- Rotor shaft of a 5,000 rpm servo motor, 0.76 N m peak; 20,000 a year.
- Datum: the motor's mounting face, z = 0, rearward positive.
- Output: 8 h6 to z = -25, key 3 x 3 x 15, retaining ring DIN 6799 size 7 near the tip. 76 N radial at z = -12.5, 39 N inward.
- Pulley stops at z = -5, ahead of a 9 mm shaft seal that may be added.
- Bearings: 10 mm bore at z = -0.1 to 5.9; 6 mm bore at z = 49 to 55.
- Rotor core: 8 mm bore with a 1.95 mm wide tab reaching 0.7 mm in, z = 11.7 to 39.7. A 2.4 mm ring lies at each end; all are pressed on from the rear.
- Encoder hub: 6 mm bore, on the tail up to z = 58.7, held by an M2.5 screw that enters 4.1 mm.

Every fit must share one axis, so the shaft is turned from C45 bar with tailstock support and its seats are ground. Grinding them all on that axis takes a centre at each end, and a tapped hole with a straight mouth would leave the tail without one. So that mouth has a 60° countersink 3.5 mm wide, which gives the centre 0.5 mm of cone all round the thread and leaves the hub's screw 2.8 mm of full thread.

Diameters rise from the output end, 8, 9, 10 and 11.6 mm, and fall again to the tail. So the front bearing goes on from the front, and core, rings and rear bearing from the rear. The step at z = -5 stops the pulley, and the 11.6 mm collar stops both the front bearing and the first ring.

The core seat is 8.012 mm, a press fit, with a 1 mm taper to lead the core on. Behind it a 7.6 mm neck lets the core pass freely and forms the rear bearing's shoulder. A slot 0.8 mm deep takes the core's tab.

The keyway is 1.8 mm deep and runs out through the tip, so the key slides in from the end.

Bending is worst where the core's slot begins: about 980 N mm on some 7.2 mm gives 27 MPa, low for this steel.

CAD program (CadQuery, mm):

```python
"""Shaft."""

from math import radians, tan
import cadquery as cq

COLLAR_H = 4.5
FRONT_L = 8
DRAFT = 1
LEAD_IN = 0.3
PRESS = 0.012  # interference of the rotor's keyed core and its rings: 270 MPa in the sheet, which yields at 325
SPIGOT_L = 2.5
FRONT_BEARING = (10, 22, 6, 13.8, 14.3)  # 6900
REAR_BEARING = (6, 17, 6, 9.5, 9.9)  # 606, the located one: C 2260 N, 31,000 h at 5000 rpm under both rated loads and the preload
BEARING_GRIP = 0.006  # k5 journals
FRONT_BEARING_X, REAR_BEARING_X = -0.1, 49
HUB_X = REAR_BEARING_X + REAR_BEARING[2]
SHAFT_D, SHAFT_OUT = 8, 25
KEY_W = 3
KEY_DEPTH = 1.8
KEYWAY_L = 18
TIP_GROOVE_D, TIP_GROOVE_W, TIP_GROOVE_AT = 7, 0.95, 1.1  # DIN 6799, size 7
CENTRE_D = 2
SEAL_JOURNAL_D, JOURNAL_PROUD = 9, 0.5  # a pulley stops on the journal's step, clear of the front shield's collar, which ends at z = -4.5
SHAFT_COLLAR_D, CORE_SEAT_D, NECK_D = 11.6, 8, 7.6
CORE_LEAD = 1  # length of the taper that leads the core onto its seat
SHAFT_END_X = 58.7
TAB_W, TAB_DEPTH = 2, 0.8  # the slot that keys the rotor core
TAIL_TAP, TAIL_DRILL = 5.2, 6.5
TAIL_CENTRE_D = 3.5  # the tapped hole's 60° mouth, the second centre for grinding
SHEET = 0.35
SHEETS = 80
STACK_L = SHEET * SHEETS  # the stator's sheets; the rotor core is as long. Each bonded stator stack is gauged to within 0.2 of this, by a sheet more or less
STACK_ROOM = 1.2  # between the stator's stack and the front shield's spigot
STACK_X = FRONT_L + SPIGOT_L + STACK_ROOM
STACK_END_X = STACK_X + STACK_L
END_RING_T = 2.4
HUB_PLAY = 0.006  # 6 H6/g5


def lean(height, angle=DRAFT):
    return height * tan(radians(angle))


def section(*points):
    """Half section through the axis, from (radius, z) corners."""
    return cq.Workplane("XZ").polyline(points).close()


def blind_tap(d, pitch, tapped, drilled):
    """A blind tapped hole from z = 0 down, with its drill's point."""
    core = (d - pitch) / 2
    half = section((0, 0), (d / 2, 0), (d / 2, -tapped), (core, -tapped), (core, -drilled), (0, -drilled - lean(core, 20)))
    return half.revolve(360, (0, 0, 0), (0, 1, 0))


def ring(outside, inside, height):
    return cq.Workplane("XY").circle(outside / 2).circle(inside / 2).extrude(height)


def shaft_steps():
    """(diameter, where it ends) from the output end on; z = 0 is the mounting face."""
    return [(SHAFT_D, -COLLAR_H - JOURNAL_PROUD), (SEAL_JOURNAL_D, FRONT_BEARING_X - LEAD_IN),
            (FRONT_BEARING[0] + BEARING_GRIP, FRONT_BEARING_X + FRONT_BEARING[2]),
            (SHAFT_COLLAR_D, STACK_X - END_RING_T), (CORE_SEAT_D + PRESS, STACK_END_X + END_RING_T + CORE_LEAD),
            (NECK_D, REAR_BEARING_X), (REAR_BEARING[0] + BEARING_GRIP, HUB_X - LEAD_IN), (REAR_BEARING[0] - HUB_PLAY, SHAFT_END_X)]


def shaft_outline():
    """(radius, z) along the shaft, with a lead-in on each seat but the rear bearing's, which follows the slimmer tail."""
    steps, outline, start = shaft_steps(), [], -SHAFT_OUT
    fronts = [LEAD_IN] * 3 + [0] * 5
    backs = [None] * 4 + [((CORE_SEAT_D - NECK_D) / 2, CORE_LEAD), None, None, (LEAD_IN, LEAD_IN)]
    for (d, end), front, back in zip(steps, fronts, backs):
        outline += [(d / 2 - front, start), (d / 2, start + front)] if front else [(d / 2, start)]
        outline += [(d / 2, end - back[1]), (d / 2 - back[0], end)] if back else [(d / 2, end)]
        start = end
    return outline


keyway = (
    cq.Workplane("YZ", origin=(SHAFT_D / 2 - KEY_DEPTH, 0, -SHAFT_OUT))
    .slot2D(2 * KEYWAY_L, KEY_W, 90)
    .extrude(SHAFT_D)
)
tab_slot = (
    cq.Workplane("YZ", origin=(CORE_SEAT_D / 2 - TAB_DEPTH, 0, REAR_BEARING_X))
    .slot2D(2 * (REAR_BEARING_X - STACK_X) + TAB_W, TAB_W, 90)
    .extrude(SHAFT_D)
)

result = (
    section((0, lean(CENTRE_D / 2, 60) - SHAFT_OUT), (CENTRE_D / 2, -SHAFT_OUT), *shaft_outline(),
            (TAIL_CENTRE_D / 2, SHAFT_END_X), (0, SHAFT_END_X - lean(TAIL_CENTRE_D / 2, 60)))
    .revolve(360, (0, 0, 0), (0, 1, 0))
    .cut(ring(SHAFT_D + 1, TIP_GROOVE_D, TIP_GROOVE_W).translate((0, 0, TIP_GROOVE_AT - SHAFT_OUT)))
    .cut(keyway)
    .cut(tab_slot)
    .cut(blind_tap(2.5, 0.45, TAIL_TAP, TAIL_DRILL).translate((0, 0, SHAFT_END_X)))
)
```
